When a hoist's rope guide nears either end of its travel, it pushes a stop on this piece, which must pass the movement to a self-centring switch: 6 mm each way against 30 N. Measured from the middle of the drum's axis, two brackets with 10.3 mm eyes guide it at 146 mm to either side, 173.4 mm forward and 35.7 mm up; the switch's eye, 10 mm thick with a vertical 10.5 mm hole, sits 284 mm toward the motor, equally far forward, at axis height. The stops, bored 10.1 mm, are clamped about 199 mm toward the motor and 108 mm the other way, and must slide for setting; flange rims of 340 mm diameter, 220 to 254 mm toward the motor, have to be cleared. Indoor use with splashes, 2000 a year.

Brackets and stops all suit a plain 10 mm round, so I take bright S235 bar, bend it once and zinc it. The straight part runs from 206 mm on the gearbox side to the bend and keeps one diameter throughout, so the stops can slide along it. Its centre lies 177 mm from the drum axis, which leaves 2 mm to the flange rims. At the switch it turns down with a 16 mm bend radius and ends 20 mm below axis height. The last 33 mm are threaded M10, so a nut above and one below clamp the eye, and height errors are taken up there. The 35.7 mm offset gives 30 N x 35.7 mm = 1.07 N m, or 11 MPa in the bar.

The part in build123d (millimetres):

```python
"""Limit rod. The origin lies on the rod's own axis, 173.4 forward of the middle of the drum's axis and 35.7 above it;
x runs toward the gearbox, y up and z forward."""

from build123d import *

SHELL_R = 162.5
ROD_D = 10
ROD_ENDS = (-284, 206)
ROD_TIP_Z = -20
ROD_BEND = 16
BRACKET_X = 146
BRACKET_ANGLE = -21
BRACKET_T = 2
BRACKET_FOOT, BRACKET_KICK, BRACKET_REACH = 17, 22, 14
CURL_R = ROD_D / 2 + 0.15


def radial(angle, r, station):
    """A place on a cylinder, with z pointing outward and y round it."""
    return Rot(0, 0, angle) * Pos(r, 0, station) * Rot(0, 90, 0)


BRACKETS = [radial(BRACKET_ANGLE, SHELL_R, side * BRACKET_X) for side in (-1, 1)]
KICK = Pos(0, BRACKET_FOOT, 2 * BRACKET_T) * Rot(BRACKET_KICK, 0, 0) * Pos(0, 0, -2 * BRACKET_T)
ROD_OUT, ROD_DOWN, _ = (BRACKETS[0] * KICK * Pos(0, BRACKET_REACH, BRACKET_T + CURL_R)).position

with BuildPart() as part:
    with BuildLine():
        FilletPolyline((ROD_ENDS[1], 0), (ROD_ENDS[0], 0), (ROD_ENDS[0], ROD_TIP_Z + ROD_DOWN), radius=ROD_BEND)
    with BuildSketch(Plane.YZ.offset(ROD_ENDS[1])):
        Circle(ROD_D / 2)
    sweep()

result = part.part
```
